Two contact carriers, one for each source, must never be closed together, even if the electronics fail. Design the part on the shaft that moves both.

Seen from the front, angles run anticlockwise from +x. The carriers' followers are 6 mm pins on the x axis, at +28.5 and −18 when open. Each moves 10.5 mm toward −x to close, against 4 blades × 31 N × 0.25 friction = 31 N. A clockwise turn of 90° closes the first, an anticlockwise one the second. Throws can overrun to 113° without moving a closed carrier.

The part is pressed onto the shaft's seat, which is 15.04 mm in diameter, 11.24 across flats and 3 long, 0.04 mm over the bore. A 5 mm stop pin sits at radius 28, 200°. Switch levers at 50°, 140° and 220° report I, 0 and II: free at radius 39, pressed at 41.2. They should meet no slope above 6°.

Room: 5.7 mm deep, radius 43. Quantity: 5,000 a year.

I put the interlock into the shape of one piece: a 3 mm disc of C45 with two closed tracks. Whichever way it turns, one follower is moved while the other rests on a plain arc, so no fault in the electronics can close both carriers.

The disc is stamped. The tracks are then milled to 6.2 mm for the 6 mm followers, and hardened against wear.

Each track lifts between 7° and 71° of turn. The follower is therefore still for the last 19° of a throw, and the arc runs on to 113° for the overrun. The lift is harmonic, which starts and stops the carrier gently. Where the tracks run side by side, 28.5 − 18 − 6.2 = 4.3 mm of steel remains.

The rim has one lobe, 2.2 mm high, centred at 135°. Its 16° crest covers the levers' 5° offset, and its ramps take 36° each, which gives a slope of about 5°.

The bore has two flats to carry the torque.

CAD program (OpenSCAD, mm):

```openscad
// Cam. With stock, the blank: so much is left in the tracks and the bore.

$fn = 96;

STROKE = 10.5;
THROW = 90;
OVERRUN = 20;
SHAFT_LIMIT = THROW + OVERRUN;
CAM_SEAT = 15;
CAM_FLATS = 11.2;
CAM_THICK = 3;
CAM_R = 39;
CAM_LOBE = 2.2;
LOBE_ANGLE = 135;
LOBE_DWELL = 16;
LOBE_RAMP = 36;
CAM_INNER = 18;
CAM_RAMP = [7, 71];
CAM_OUTER = CAM_INNER + STROKE;
FOLLOWER_DIA = 6;
STOP_R = 28;
STOP_ANGLE = 200;
DOWEL_SEAT = 4.98;
STOP_GIVE = 3;

stock = 0;

crest = [LOBE_ANGLE - LOBE_DWELL / 2, LOBE_ANGLE + LOBE_DWELL / 2];
feet = [crest[0] - LOBE_RAMP, crest[1] + LOBE_RAMP];

function polar(radius, angle) = radius * [cos(angle), sin(angle)];

// Centre of the circle through three points
function centre(a, b, c) =
    let (u = b - a, v = c - a, uu = u * u, vv = v * v)
    a + [uu * v.y - vv * u.y, vv * u.x - uu * v.x] / (2 * cross(u, v));

// Points of the arc from a through b to c
function arc(a, b, c, steps = 36) =
    let (m = centre(a, b, c), p = a - m, q = c - m, sweep = atan2(cross(p, q), p * q))
    [for (k = [0 : steps])
        let (t = sweep * k / steps)
        m + cos(t) * p + sin(t) * [-p.y, p.x]];

// Slopes of a cubic spline at its points from i on, for chords of lengths h and directions d
function slopes(h, d, last, v, c = 0, i = 1) =
    i == len(h) ? [last] :
    let (
        pivot = 2 * (h[i - 1] + h[i]) - h[i] * c,
        w = (3 * (h[i] * d[i - 1] + h[i - 1] * d[i]) - h[i] * v) / pivot,
        e = h[i - 1] / pivot,
        rest = slopes(h, d, last, w, e, i + 1)
    )
    concat([w - e * rest[0]], rest);

function extent(v) = abs(v.x) + abs(v.y);

// Points of the smooth cubic spline through p, with the directions first and last at its ends.
// The parabola through the first three points sets how strongly both directions pull.
function spline(p, first, last, steps = 8) =
    let (
        n = len(p) - 1,
        h = [for (i = [0 : n - 1]) norm(p[i + 1] - p[i])],
        d = [for (i = [0 : n - 1]) (p[i + 1] - p[i]) / h[i]],
        length = h * [for (i = h) 1],
        bend = (d[1] - d[0]) / (h[0] + h[1]),
        from = first * extent(d[0] - h[0] * bend) / extent(first),
        to = last * extent(d[0] + (2 * length - h[0]) * bend) / extent(last),
        m = concat([from], slopes(h, d, to, from))
    )
    concat(
        [for (i = [0 : n - 1], k = [0 : steps - 1])
            let (s = k / steps, r = 1 - s)
            r * r * (1 + 2 * s) * p[i] + s * s * (3 - 2 * s) * p[i + 1]
                + h[i] * s * r * (r * m[i] - s * m[i + 1])],
        [p[n]]
    );

function reversed(list) = [for (i = [len(list) - 1 : -1 : 0]) list[i]];

function lobe_ramp(from, to, r_from, r_to) =
    arc(polar(r_from, from), polar(CAM_R + CAM_LOBE / 2, (from + to) / 2), polar(r_to, to));

// The lobe's long ramps lift the switches' levers at a slope of 5 degrees
module outline() {
    polygon(concat(
        lobe_ramp(feet[0], crest[0], CAM_R, CAM_R + CAM_LOBE),
        [for (a = [crest[0] + 1 : crest[1] - 1]) polar(CAM_R + CAM_LOBE, a)],
        lobe_ramp(crest[1], feet[1], CAM_R + CAM_LOBE, CAM_R),
        [for (a = [feet[1] + 1 : feet[0] + 359]) polar(CAM_R, a)]
    ));
}

module flatted_bore(diameter, across) {
    intersection() {
        circle(d = diameter);
        square([2 * diameter, across], center = true);
    }
}

// A slot of two throws: it rests at the radius dwell until CAM_RAMP[0] degrees past the angle start, then lifts harmonically.
module cam_track(start, way, dwell, lift, stock) {
    half = FOLLOWER_DIA / 2 + 0.1 - stock;
    steps = 12;
    ramp = CAM_RAMP[1] - CAM_RAMP[0];
    reach = SHAFT_LIMIT + STOP_GIVE;
    tangents = [for (angle = CAM_RAMP) polar(1, start + way * (angle + 90))];

    function flank(side) = [
        for (k = [0 : steps])
            let (
                phase = 180 * k / steps,
                angle = start + way * (CAM_RAMP[0] + ramp * k / steps),
                radius = dwell + lift * (1 - cos(phase)) / 2,
                pressure = atan2(way * lift * 90 * sin(phase) / ramp, radius)
            )
            polar(radius, angle) + polar(side * half, angle - pressure)
    ];

    function edge(side) = concat(
        [for (t = [-reach : CAM_RAMP[0] - 1]) polar(dwell + side * half, start + way * t)],
        spline(flank(side), tangents[0], tangents[1]),
        [for (t = [CAM_RAMP[1] + 1 : reach]) polar(dwell + lift + side * half, start + way * t)]
    );

    polygon(concat(edge(1), reversed(edge(-1))));
    // Round ends
    for (end = [[dwell, -reach], [dwell + lift, reach]])
        rotate(start + way * end[1])
            translate([end[0], 0])
                circle(half);
}

linear_extrude(CAM_THICK)
    difference() {
        outline();
        cam_track(0, 1, CAM_OUTER, -STROKE, stock);
        cam_track(180, -1, CAM_INNER, STROKE, stock);
        flatted_bore(CAM_SEAT - 2 * stock, CAM_FLATS - 2 * stock);
        translate(polar(STOP_R, STOP_ANGLE))
            circle(d = DOWEL_SEAT);
    }
```
